Sugar and creamer sachets stand in tall stacks, 42 mm square with corners rounded to 8 mm, each between four upright steel rods. The rods are 8 mm thick and stand at the corners of a 52 mm square. We need the piece that ties the four rods together at a chosen height, three to a rack and two racks to a kiosk, so 1,800 a year. The stack must slide through freely. Loads are only leaning sachets and the odd knock during refilling, but the piece is in full view and gets wiped.

At 1,800 a year a small mould pays, and white ABS needs no paint.

The band is a 66 mm square, 12 mm high, with a 46 mm window that leaves the stack 2 mm on each side. It is hollow from below: a 2.5 mm top and outer wall carry four eyes for the rods. This keeps the walls near one thickness, so the visible faces don't sink, and the closed side faces up and is easy to wipe.

The eyes' holes taper from 8.35 to about 8.14 mm, which releases the core pins and leaves room for adhesive round an 8 mm rod. Their walls are at least 2.1 mm. The outside has 1° of draft and 7 mm corners concentric with the rods. The window's edge, 2.5 mm high, shrinks onto the core and would drag on it without draft, so it has 1° too, from 46 mm at the top face to 46.1 mm at its lower edge.

CAD program (build123d, mm):

```python
"""Rack band."""

from math import cos, radians, sin, tan
from build123d import *

UP = (0, 0, 1)
CUT = Mode.SUBTRACT
DRAFT, RIB_DRAFT, WALL = 1, 0.5, 2.5  # of mouldings
ROD_PITCH = 52
ROD_D = 8
BAND_H = 12
BAND_R = 7


def at(point, way=UP, x_dir=None):
    return Location(Plane(origin=point, x_dir=x_dir, z_dir=way))


def ring(pcd, count, z, way=UP, start=0, centre=(0, 0)):
    turns = [radians(start + 360 * k / count) for k in range(count)]
    return [at((centre[0] + pcd / 2 * cos(a), centre[1] + pcd / 2 * sin(a), z), way) for a in turns]


def both(half):
    return -half, half


def lean(limits, draft=DRAFT):
    return abs(limits[1] - limits[0]) * tan(radians(draft))


FLIPS = (Location(), Rot(0, 180, 0))


def pad(x, y, z, r=0, about="z", mode=Mode.ADD, draft=0):
    """Extrudes a rectangle between the limits given; r rounds the corners that run along the axis named. With a draft it narrows toward its second limit."""
    plane, u, v, w = {"z": (Plane.XY, x, y, z), "x": (Plane.YZ, y, z, x), "y": (Plane.ZX, z, x, y)}[about]
    sections = []
    for level, less in zip(w, (0, lean(w, draft))) if draft else [(min(w), 0)]:
        with BuildSketch(plane.offset(level)) as face:
            with Locations((sum(u) / 2, sum(v) / 2)):
                size = abs(u[1] - u[0]) - 2 * less, abs(v[1] - v[0]) - 2 * less
                RectangleRounded(*size, r - less) if r else Rectangle(*size)
        sections.append(face.sketch)
    loft(sections, ruled=True, mode=mode) if draft else extrude(sections[0], amount=abs(w[1] - w[0]), mode=mode)


def cone(places, d, z, draft=DRAFT, mode=Mode.ADD):
    """A moulded boss or hole along each place's z, of diameter d at the first limit and narrowing toward the second."""
    with Locations(*[p * Pos(0, 0, z[0]) * FLIPS[z[1] < z[0]] for p in places]):
        Cone(d / 2, d / 2 - lean(z, draft), abs(z[1] - z[0]), align=(Align.CENTER, Align.CENTER, Align.MIN), mode=mode)


half, eyes = ROD_PITCH / 2 + BAND_R, ring(ROD_PITCH * 2 ** 0.5, 4, 0, start=45)
with BuildPart() as band:
    pad(both(half), both(half), (0, BAND_H), BAND_R, draft=DRAFT)
    pad(both(half - WALL), both(half - WALL), (0, BAND_H - WALL), BAND_R - WALL, mode=CUT, draft=DRAFT)
    cone(eyes, 2 * BAND_R - 1.2, (BAND_H - WALL, 0), RIB_DRAFT)
    window = 23 + lean((BAND_H - WALL, BAND_H))  # half its width at the lower edge; 23 at the top face
    pad(both(window), both(window), (BAND_H - WALL, BAND_H), 9, mode=CUT, draft=DRAFT)
    cone(eyes, ROD_D + 0.35, (0, BAND_H), RIB_DRAFT, CUT)

result = band.part
```
